A field robot's battery stands low in a closed steel body. Something has to keep it in place on the floor. Datum: the battery's centre in plan, and the floor's top.

- Battery: 220 x 360 x 150 mm, 19 kg, with a flat bottom and a 3 mm chamfer round its bottom edges. It is lowered in and lifted out from straight above.
- Floor: flat 3 mm steel plate, part of a welded and coated body.
- A separate strap holds the battery down. Its legs stand 113.5 to either side of the centre, on the long sides.
- Upright plates stand 195 in front of and behind the centre.
- Sideways load: 370 N in any direction, which is 2 g when the robot hits something.
- 60 a year.

The strap takes the lift, so this part only has to stop sliding. A shallow tray does that: 2 mm S235, laser-cut, with four lips folded up, welded to the floor and coated with the body.

- Inside the lips it measures 221 x 361, which leaves 0.5 round the battery. The battery's chamfer clears the folds, which have an inside radius of 2. Outside it is 225 wide, 1 mm clear of each strap leg.
- The lips are 20 high, enough to catch the case yet low enough to drop the battery in easily. If the whole 370 N acts at the top of a short lip, 209 long, it bends with 370 x 20 / 139 mm³ = 53 MPa.
- The lips stop short of the corners, so the folds need no corner welds.
- A 150 x 290 window in the bottom saves weight. The rim that remains still carries the battery on 32 mm all round, inside its chamfer.

The model, in build123d:

```python
"""Battery tray."""

from build123d import *

SHEET = 2
BATTERY = (220, 360, 150)
TRAY_LIP, TRAY_PLAY = 20, 0.5


def folded(middle, t, plane=Plane.XY):
    """Section of a sheet folded along a middle line, with an inside radius of one thickness."""
    with BuildLine() as line:
        FilletPolyline(*middle, radius=1.5 * t)
    with BuildSketch(plane) as strip:
        add([Face(line.wire().offset_2d(t / 2, side=side)) for side in (Side.LEFT, Side.RIGHT)])
    return strip.sketch


def flange(a, b, high, t=SHEET):
    """A flange folded up from a plate that lies on z = 0. Its outer face stands on the line a to b, with the plate to the left."""
    along = Vector(*b) - Vector(*a)
    plane = Plane(a, x_dir=Vector(-along.Y, along.X).normalized(), z_dir=along.normalized())
    return extrude(folded([(3 * t, t / 2), (t / 2, t / 2), (t / 2, high)], t, plane), along.length, dir=along.normalized(), mode=Mode.PRIVATE)


x, y = (BATTERY[k] / 2 + TRAY_PLAY + SHEET for k in (0, 1))
a, b = x - 2 * SHEET - 4, y - 2 * SHEET - 4
with BuildPart() as tray:
    with BuildSketch():
        Rectangle(2 * (x - 2 * SHEET), 2 * (y - 2 * SHEET))
        RectangleRounded(BATTERY[0] - 70, BATTERY[1] - 70, 15, mode=Mode.SUBTRACT)
    extrude(amount=SHEET)
    for start, end in (((-a, -y), (a, -y)), ((x, -b), (x, b)), ((a, y), (-a, y)), ((-x, b), (-x, -b))):
        add(flange(start, end, TRAY_LIP))

result = tray.part
```
